Three AA cells lie in the robot's head, and this is their lid and the crown of the head. It must open only with a tool, and its screw must not get lost. Datum: the head's centre; y back, z up.

- Opening: 53 mm wide, from y −38 to a round back of 33 mm radius about y 9.
- The head's outside, which the lid continues, is at z 28.7 at y −37, 41.3 at y 0 and 34.2 at y 33.
- The shell in front of the opening can be hooked from below, under z 25.9.
- Battery box: side walls centred at x ±23.5, top at z 22.6. The cells' tops are at z 19.4.
- A lug at y 33, top z 27, takes a 2.6 mm screw, 11 mm long, whose shank is waisted to 1.8 mm above a 4.8 mm thread.

The toy test presses on the crown with 110 N. 200,000 a year.

As part of the head's skin the lid is ABS, moulded with a 1.6 mm wall and 0.2 mm of gap round its edge.

Two tongues at the front, 5.6 mm wide, hook 3 mm under the shell. One screw at the back then closes the lid, and only a screwdriver opens it. The screw's hole is 2.1 mm: the 2.6 mm thread forms its way through once, and the 1.8 mm waist then hangs loose in it. Undone, the screw stays with the lid.

A press on the crown must not reach the cells. Two ribs, 47 mm long and 1.0 mm thick at the foot after draft, stand on the battery box's walls, where 110 N gives only 1.2 MPa. Two cross ribs end about 0.5 mm above the cells and keep them down if the toy is turned over.

The crown carries a raised disc, about 36 mm across and 0.8 mm high, with a slanted slot. On the full skin it would make the wall 2.4 mm thick, which takes over twice as long to cool as 1.6 mm and can sink. So the disc is hollowed from below by 0.8 mm, over 33 mm across, and the slot's walls and the rear cross rib run up to its underside. Only a rim about 1.5 mm wide, by which the disc joins the skin, stays 2.4 mm thick. The mould's parting follows the curved edge and steps down over the tongues.

The part in build123d (millimetres):

```python
"""Hatch."""

import functools
import math
from bisect import bisect
from itertools import accumulate
from build123d import *

WALL = 1.6
DRAFT = 1
FINE_DRAFT = 0.6  # ribs, bores and long posts
PLAY = 0.2
BALL_Y = 9
BALL_R = 42.2
BALL_DEPTH = 41
BALL_FLAT = 5.5
HEAD_ROWS = [(-56, 43.4, -28.6, 25, 16.5), (-47, 43.5, -28.9, 26.3, 16.5), (-37, 43.5, -29.6, 28.7, 15), (-28, 43.3, -31.5, 31.7, 12.5),
             (-18, 43, -35.2, 35.6, 9.5), (-9, 42.7, -38.8, 38.9, 7.5), (0, 42.4, -41.3, 41.3, 6)]
HATCH_X, HATCH_FRONT, HATCH_R, HATCH_SCREW_Y, HATCH_SEAT, HATCH_WELL = 26.5, -38, 33, 33, 27, 5.8
CAPTIVE_PILOT = 2.1
TONGUE_X, TONGUE_W, TONGUE_L, TONGUE_Z = 11, 6, 3, 24.4
DISC_Y, DISC_D, DISC_H, SLOT_L, SLOT_W, SLOT_ANGLE, SLOT_FLOOR = 1, 37, 0.8, 24, 4.6, -45, 37.2
CELL_D = 14.3
CELL_Y = -1.7
CELL_Z = 12.2
BAY_W = 45.4
TRAY_TOP = 22.6
ENGRAVE = 0.5


def sin(degrees):
    return math.sin(math.radians(degrees))


def cos(degrees):
    return math.cos(math.radians(degrees))


def tan(degrees):
    return math.tan(math.radians(degrees))


Z = Vector(0, 0, 1)
CUT, KEEP = Mode.SUBTRACT, Mode.INTERSECT


def rod(at, way, d, length, draft=0):
    """A round body from at along way, which narrows by its draft."""
    place = Plane(at, z_dir=way)
    return Solid.make_cone(d / 2, d / 2 - length * tan(draft), length, place) if draft else Solid.make_cylinder(d / 2, length, place)


def peg(at, way, d, length, draft=DRAFT):
    add(rod(at, way, d, length, draft))


def bore(at, way, d, depth, draft=0):
    add(rod(at, way, d, depth, draft), mode=CUT)


def outline(points, radius=0, inset=0):
    with BuildSketch() as sketch:
        with BuildLine():
            Polyline(*points, close=True)
        make_face()
        if inset:
            offset(amount=-inset, kind=Kind.INTERSECTION)
        if radius:
            fillet(sketch.vertices(), radius)
    return sketch.face()


def oblong(u, v, radius=0):
    return outline([(u[0], v[0]), (u[1], v[0]), (u[1], v[1]), (u[0], v[1])], radius)


def prism(face, plane, start, end, draft=0):
    """An outline drawn on plane, from level start to level end; it narrows by its draft on the way."""
    first = face.outer_wire()
    if not draft:
        return Solid.extrude(plane.offset(start) * face, plane.z_dir * (end - start))
    last = first.offset_2d(-abs(end - start) * tan(draft), Kind.INTERSECTION)
    return Solid.make_loft([plane.offset(start) * first, plane.offset(end) * last], ruled=True)


def pad(face, plane, start, end, draft=0, mode=Mode.ADD):
    add(prism(face, plane, start, end, draft), mode=mode)


def stadium(length, width, at=(0, 0), angle=0):
    with BuildSketch() as sketch:
        with Locations(at):
            SlotOverall(length, width, rotation=angle)
    return sketch.face()


def head_section(y, half, bottom, top, flat):
    """The head's outline at y: round ends with a slightly crowned top and bottom between them."""
    turns = [k / 2 - 80 for k in range(721)]
    fine = [Vector(flat * math.tanh(6 * cos(a)) + (half - flat) * cos(a), y, (top + bottom) / 2 + (top - bottom) / 2 * sin(a)) for a in turns]
    run = [0, *accumulate((b - a).length for a, b in zip(fine, fine[1:]))]
    spots = [(bisect(run, s := run[-1] * k / 28) - 1, s) for k in range(28)]
    points = [fine[i] + (fine[i + 1] - fine[i]) * ((s - run[i]) / (run[i + 1] - run[i])) for i, s in spots]
    return Wire([Edge.make_spline(points, periodic=True, parameters=list(range(29)))])


@functools.cache
def head_body(inset=0):
    """The head's skin, or what lies inset under it: a visor tube that swells into a ball."""
    rows = []
    for k, (y, half, bottom, top, flat) in enumerate(HEAD_ROWS):
        a, b = HEAD_ROWS[max(k - 1, 0)], HEAD_ROWS[min(k + 1, len(HEAD_ROWS) - 1)]
        steep = [inset * math.hypot(1, (b[i] - a[i]) / (b[0] - a[0])) for i in (1, 2, 3)]
        rows.append((y, half - steep[0], bottom + steep[1], top - steep[2], flat))
    r = BALL_R - inset
    rows += [(BALL_Y + (BALL_DEPTH - inset) * sin(a), r * cos(a), -r * cos(a), r * cos(a), BALL_FLAT * cos(a) ** 2) for a in range(0, 89, 11)]
    return Solid.make_loft([head_section(*row) for row in rows])


def hatch_outline(gap=0):
    """Seen from above: straight sides, a round back, and a front with the shells' draft."""
    x, r = HATCH_X - gap, HATCH_R - gap
    back, front = BALL_Y + math.sqrt(r * r - x * x), HATCH_FRONT + gap
    with BuildSketch() as sketch:
        with BuildLine():
            Polyline((x, back), (x, front + x * tan(DRAFT)), (0, front), (-x, front + x * tan(DRAFT)), (-x, back))
            ThreePointArc((-x, back), (0, BALL_Y + r), (x, back))
        make_face()
    return sketch.face()


with BuildPart() as crown:  # the raised disc and the groove round it
    peg((0, DISC_Y, 25), Z, DISC_D, 20, 2)
    add(head_body(-DISC_H), mode=KEEP)
    add(head_body(WALL / 2), mode=CUT)
with BuildPart() as groove:
    peg((0, DISC_Y, 25), Z, DISC_D + 1.2, 20, 0)
    add(head_body(ENGRAVE), mode=CUT)
with BuildPart() as under:
    for x in (-BAY_W / 2 - WALL / 2, BAY_W / 2 + WALL / 2):  # ribs that stand on the tray's walls
        pad(oblong((x - 0.7, x + 0.7), (CELL_Y - 25, CELL_Y + 22)), Plane.XY, 42, TRAY_TOP, FINE_DRAFT)
    for y in (CELL_Y - 17, CELL_Y + 17):  # and ribs that keep the cells down
        pad(oblong((-BAY_W / 2 + 2.5, BAY_W / 2 - 2.5), (y - 0.7, y + 0.7)), Plane.XY, 42, CELL_Z + CELL_D / 2 + 0.5, FINE_DRAFT)
    pad(stadium(SLOT_L + 3, SLOT_W + 3, (0, DISC_Y), SLOT_ANGLE), Plane.XY, 43, SLOT_FLOOR - 1.3, 2)
    peg((0, HATCH_SCREW_Y, HATCH_SEAT), Z, HATCH_WELL + 2.4, 12, -DRAFT)
    for x in (-TONGUE_X, TONGUE_X):
        pad(oblong((x - TONGUE_W / 2, x + TONGUE_W / 2), (HATCH_FRONT, HATCH_FRONT + 2)), Plane.XY, TONGUE_Z, 30, -FINE_DRAFT)
    pad(hatch_outline(PLAY), Plane.XY, 16, 50, mode=KEEP)
    add(head_body(WALL * 0.4), mode=KEEP)  # up into the hollowed disc, but not into the groove
with BuildPart() as tongues:  # these hook under the shells
    for x in (-TONGUE_X, TONGUE_X):
        pad(oblong((x - TONGUE_W / 2 + 0.2, x + TONGUE_W / 2 - 0.2), (HATCH_FRONT - TONGUE_L, HATCH_FRONT + 1.5)), Plane.XY, TONGUE_Z, TONGUE_Z + 1.3)
with BuildPart() as hatch:
    pad(hatch_outline(PLAY), Plane.XY, 16, 50)
    add(head_body(), mode=KEEP)
    add(head_body(WALL), mode=CUT)
    add(groove.part, mode=CUT)
    bore((0, DISC_Y, 25), Z, DISC_D - 3.5, 20, DRAFT)  # opens the skin under the disc, which closes it with a wall of its own and so is hollow below
    add([crown.part, under.part, tongues.part])
    pad(stadium(SLOT_L + 0.6, SLOT_W + 0.6, (0, DISC_Y), SLOT_ANGLE), Plane.XY, 45, SLOT_FLOOR, 3, CUT)
    bore((0, HATCH_SCREW_Y, HATCH_SEAT + WALL), Z, HATCH_WELL, 15, -DRAFT)
    bore((0, HATCH_SCREW_Y, HATCH_SEAT - 1), Z, CAPTIVE_PILOT, 4)  # smaller than the screw's thread, which keeps the screw in the hatch

result = hatch.part
```
